- Task: hold the outer rings of a spindle's front bearings in their housing, and keep wood dust out of them.
- Datum: front face of the front outer ring, forwards positive.
- Outer ring: 47 mm across, with a 0.6 mm corner, so its face is flat from 41 to 45.8 mm across. The seal inside it must not be touched.
- Housing: thread M52 x 1 from 1.7 mm to the nose's end at 6.5 mm.
- A nut turns inside at 24,000 rpm: 37 across up to 4.5 mm, 42 across up to 6.7 mm, then a 47 mm disc. It must never rub.
- Push from the bearings: 290 N forwards, beyond the tightening force.
- Fitted and tightened from the front, before the nut.
- 5,000 a year.

Dust has to be stopped without contact, so the bore copies the turning nut's steps. It is 37.6 across up to 4.3 mm and 42.6 from there on. That leaves 0.3 mm a side, and 0.2 mm between the facing steps. The front face, at 6.5 mm, also stands 0.2 mm off the disc. Dust must turn several corners to get in.

A land 0.5 high, from 42 to 46 across, presses on the outer ring alone. The ring's flat ends at 45.8, so they touch on 262 mm², and 290 N is about 1.1 MPa.

The outside is threaded M52 x 1 and flush with the nose. Two notches, 3 wide and 1.5 deep, take a spanner from the front.

It is C45, turned from bar, milled for the notches and blackened. All steps open towards one end or the other, so the tools reach them easily.

CAD program (FreeCAD, mm):

```python
"""Retainer. Clamps the front outer rings; its stepped bore is the fixed half of the labyrinth."""

import FreeCAD as App
import Part
from FreeCAD import Vector

EDGE = 0.5
LABYRINTH, RUNNING_GAP = 0.2, 0.3  # between faces, and a side between diameters
FRONT_OUTER, FRONT_D, FRONT_W = 41, 47, 12
FRONT_SET = 2 * FRONT_W
NOSE_L = 15.5
FLANGE_T = 9
SPIGOT_L, SHOULDER_T = 8.5, 2.5
NOSE_Z = FLANGE_T + NOSE_L
SEAT_Z = SHOULDER_T - SPIGOT_L
RETAINER_D = 52
NOTCHES = 2
NOTCH_W = 3
NOTCH_DEPTH = 1.5
NOTCH_R = 24
RETAINER_L = NOSE_Z - SEAT_Z - FRONT_SET
HUB_D = 37
STEP_D = 42
STEP_Z = 4.5
LAND = 0.5  # raised face that touches one bearing ring only


def chamfered(rows):
    """Corners in the XZ plane from (diameter, z) rows; a third number chamfers that corner."""
    points, corners = [Vector(row[0] / 2, 0, row[1]) for row in rows], []
    for i, (row, p) in enumerate(zip(rows, points)):
        if len(row) == 2:
            corners.append(p)
            continue
        for q in (points[i - 1], points[(i + 1) % len(points)]):
            corners.append(p + (q - p).normalize() * row[2])
    return corners


def half_section(*rows):
    """The section of a turned piece, ready to revolve."""
    corners = chamfered(rows)
    return Part.Face(Part.makePolygon(corners + corners[:1]))


bore, step, top = HUB_D + 2 * RUNNING_GAP, STEP_D + 2 * RUNNING_GAP, RETAINER_L
retainer = half_section(
    (bore, LAND), (FRONT_OUTER + 1, LAND), (FRONT_OUTER + 1, 0), (FRONT_D - 1, 0), (FRONT_D - 1, LAND), (RETAINER_D, LAND, 0.7),
    (RETAINER_D, top, EDGE), (step, top), (step, STEP_Z - LABYRINTH), (bore, STEP_Z - LABYRINTH),
).revolve(Vector(0, 0, 0), Vector(0, 0, 1), 360)

# round-ended notches, open at the rim
r = NOTCH_W / 2
a, b = Vector(NOTCH_R, r, top), Vector(NOTCH_R, -r, top)
c, d = Vector(NOTCH_R + 2 * NOTCH_W, -r, top), Vector(NOTCH_R + 2 * NOTCH_W, r, top)
outline = Part.Wire([
    Part.Arc(a, Vector(NOTCH_R - r, 0, top), b).toShape(),
    Part.LineSegment(b, c).toShape(),
    Part.LineSegment(c, d).toShape(),
    Part.LineSegment(d, a).toShape(),
])
notch = Part.Face(outline).extrude(Vector(0, 0, -NOTCH_DEPTH))
for i in range(NOTCHES):
    retainer = retainer.cut(notch.rotated(Vector(0, 0, 0), Vector(0, 0, 1), i * 360 / NOTCHES))

result = retainer
Part.show(result)
```
